- Stopper for the rinsing neck of a floor robot's waste water tank; the user opens it by hand.
- Neck: ABS, 16.2 mm bore, 20 mm outside. Its top is the datum.
- Deck round it: a 24 mm hole, surface at +1.3 mm.
- A removable cover lies over everything, underside at +2.2 mm.
- A small pump keeps the tank below the room's pressure, so a leak stops the dirty water from being drawn in.
- Dirty water with detergent; opened perhaps weekly.
- 200,000 a year.

With 2.2 mm under the cover there is no room for a thread or a grip, so the cap is a soft plug that seals by its own squeeze. Silicone stands detergent and keeps its spring.

The plug is a ring 16.8 mm across in a 16.2 mm bore, pressed in by 0.3 mm all round. It reaches 4.5 mm deep and is hollow, so its 2 mm wall can yield and the cap goes in by thumb. A taper at its lower edge starts it.

A 22 mm flange, 1.3 mm thick, rests on the neck and lies in the hole, flush with the deck. The tank's lower pressure draws it down on the neck, which helps the seal.

For lifting, a tab 10 mm wide and 0.8 mm thick runs out over the deck, 5 mm past the flange. Its top is at 2.1 mm, just under the cover. The cap is pressed in a two-part mould.

CAD program (build123d, mm):

```python
"""Tank cap."""

import math
from build123d import *

DRAFT = 0.6
NECK_D = 20


def spot(at, degrees=0, z=0):
    return Pos(at[0], at[1], z) * Rot(0, 0, degrees)


def rect(x0, x1, y0, y1, r=0):
    with BuildSketch() as outline:
        with Locations(((x0 + x1) / 2, (y0 + y1) / 2)):
            if r:
                RectangleRounded(abs(x1 - x0), abs(y1 - y0), r)
            else:
                Rectangle(abs(x1 - x0), abs(y1 - y0))
    return outline.sketch


def poly(points, r=0):
    area = sum(a[0] * b[1] - a[1] * b[0] for a, b in zip(points, points[1:] + points[:1]))
    with BuildSketch() as outline:
        Polygon(*(points if area > 0 else points[::-1]), align=None)
        if r:
            fillet(outline.vertices(), r)
    return outline.sketch


def pad(outline, z0, z1, draft=DRAFT, on=Plane.XY):
    """The outline, drawn at z0, extruded to z1; it narrows on its way by the draft."""
    way = math.copysign(1, z1 - z0)
    solid = Solid.extrude(outline.face().moved(Pos(0, 0, z0)), (0, 0, z1 - z0))
    if draft:
        sides = [face for face in solid.faces() if abs(face.normal_at().Z) < 0.5]
        solid = solid.draft(sides, Plane((0, 0, z0), z_dir=(0, 0, way)), draft)
    return on.location * solid


def turned(profile, at=(0, 0), seam=90):
    """A profile of (radius, z), revolved about an upright axis."""
    return spot(at, seam) * Solid.revolve(Plane.XZ.location * poly(profile).face(), 360, Axis.Z)


r = NECK_D / 2
with BuildPart() as cap:
    add(turned([(0, -0.4), (r - 3.6, -0.4), (r - 3.5, -4.5), (r - 2.2, -4.5), (r - 1.65, -3.5), (r - 1.6, 0), (r + 1, 0), (r + 1, 1.3), (0, 1.3)]))
    add(pad(rect(-5, 5, -r - 6, -r + 1, 2), 1.3, 2.1, 0))  # its tab lies on the deck

result = cap.part
```
